A small extruder tilts between the arms of a fork, and this part holds it there. Datum: the tilt axis and the extruder's upright axis.

- Left, 38 mm out: the tilt drive's face, with a 12 mm pilot and four M4 threads at 45° on a 36 mm circle. Its screws can only be reached from the right.
- Right, 38 mm out: a pivot flange, with a 12 mm pilot and four M4 screws on a 36 mm circle, at 0°.
- Above, at height 24: the extruder's block, with M5 threads on 66 mm across x 52 mm fore and aft.
- Heater bands of 44 mm diameter, at up to 200 °C, hang through it. Their terminals point back.
- An 8 mm stop pin stands out to the right, 38 mm before the axis.
- A circuit board is held at the back by M3 screws at ±33 mm, heights −24 and 12.
- Torque: 11 N m.
- 12 a year.

The heaters' terminals and the board call for an open back, so the part is a U. At 12 a year I mill it from a block of 6061, which is light on the tilt axis and lets both pilots be reamed in line.

The two faces fix a width of 76 mm. Side walls of 10 mm leave 56 mm inside, so the 44 mm heaters clear them by 6 mm. The walls are 54 mm high and thick enough for the long M5 screws that pass up through them to the block.

On the left, four M4 screws go in from inside, each with about 11 / (4 x 0.018) = 150 N. Four 9 mm holes in the right wall let a driver reach them. They lie at 45°, between the pivot's own threads.

The front wall is 18 mm thick, as it holds the stop pin. At 38 mm from the axis, 11 N m push on it with 290 N.

CAD program (CadQuery, mm):

```python
"""Cradle. A U about the heated barrel, open at the back; a driver reaches the tilt drive's screws through its right wall."""

import cadquery as cq

PITCH = {3: 0.5, 4: 0.7, 5: 0.8, 6: 1, 8: 1.25, 10: 1.5, 12: 1.75, 20: 2.5}
TAP_DRILL = {3: 2.5, 4: 3.3, 5: 4.2, 6: 5, 8: 6.8, 10: 8.5, 12: 10.2, 20: 17.5}
CLEAR = {3: 3.4, 4: 4.5, 5: 5.5, 6: 6.6, 8: 9, 10: 11, 12: 14, 16: 17.5, 20: 22}
LEAD_IN = 0.5
TILT_OUT_CIRCLE = 36
TILT_PILOT = 12
CRADLE_W, CRADLE_FRONT, CRADLE_WALL, CRADLE_ZS, CRADLE_SCREWS = 76, 48, 10, (-30, 24), (66, 52)
CRADLE_POCKET, DRIVER_WAY = (-30, 11), 9  # front and corner radius of the room for the barrel
STOP_PIN = (8, 30)
STOP_PIN_R = 38
SPLITTER_Z = -6
SPLITTER_SCREWS = (CRADLE_SCREWS[0], 36)


def tapped(places, m, depth):
    """Blind threads, drilled three pitches deeper."""
    return places.cboreHole(TAP_DRILL[m], m, depth, depth + 3 * PITCH[m])


def seat(places, d, depth):
    """A bored seat with its lead-in."""
    return places.cskHole(d, d + 2 * LEAD_IN, 90, depth)


half, (z0, z1) = CRADLE_W / 2, CRADLE_ZS
top = cq.Workplane("XY", origin=(0, 0, z1))
left = cq.Workplane("ZY", origin=(-half, 0, 0))
right = cq.Workplane("YZ", origin=(half, 0, 0))
back = cq.Workplane("ZX", origin=(0, half, SPLITTER_Z))

pocket = (
    cq.Workplane("XY", origin=(0, CRADLE_POCKET[0], z0))
    .box(CRADLE_W - 2 * CRADLE_WALL, 100, z1 - z0, centered=(True, False, False))
    .edges("|Z")
    .fillet(CRADLE_POCKET[1])
)
part = (
    cq.Workplane("XY", origin=(0, -CRADLE_FRONT, z0))
    .box(CRADLE_W, half + CRADLE_FRONT, z1 - z0, centered=(True, False, False))
    .edges("|Z and <Y")
    .fillet(5)
    .cut(pocket)
)

part = part.copyWorkplane(top).rarray(*CRADLE_SCREWS, 2, 2).hole(CLEAR[5], z1 - z0)
for side in (left, right):
    part = seat(part.copyWorkplane(side).pushPoints([(0, 0)]), TILT_PILOT, CRADLE_WALL)
part = (
    part.copyWorkplane(left)
    .polarArray(TILT_OUT_CIRCLE / 2, 45, 360, 4)
    .hole(CLEAR[4], CRADLE_WALL)
    .copyWorkplane(right)
    .polarArray(TILT_OUT_CIRCLE / 2, 45, 360, 4)
    .hole(DRIVER_WAY, CRADLE_WALL)
    .copyWorkplane(right)
    .polarArray(TILT_OUT_CIRCLE / 2, 0, 360, 4)
    .hole(4, CRADLE_WALL + 1)
)
part = tapped(part.copyWorkplane(back).rarray(SPLITTER_SCREWS[1], SPLITTER_SCREWS[0], 2, 2), 3, 5)
part = (
    part.copyWorkplane(right)
    .pushPoints([(-STOP_PIN_R, 0)])
    .cboreHole(STOP_PIN[0] - 0.2, STOP_PIN[0], STOP_PIN[1] / 2, STOP_PIN[1] / 2 + 1.5)
)

result = part
```
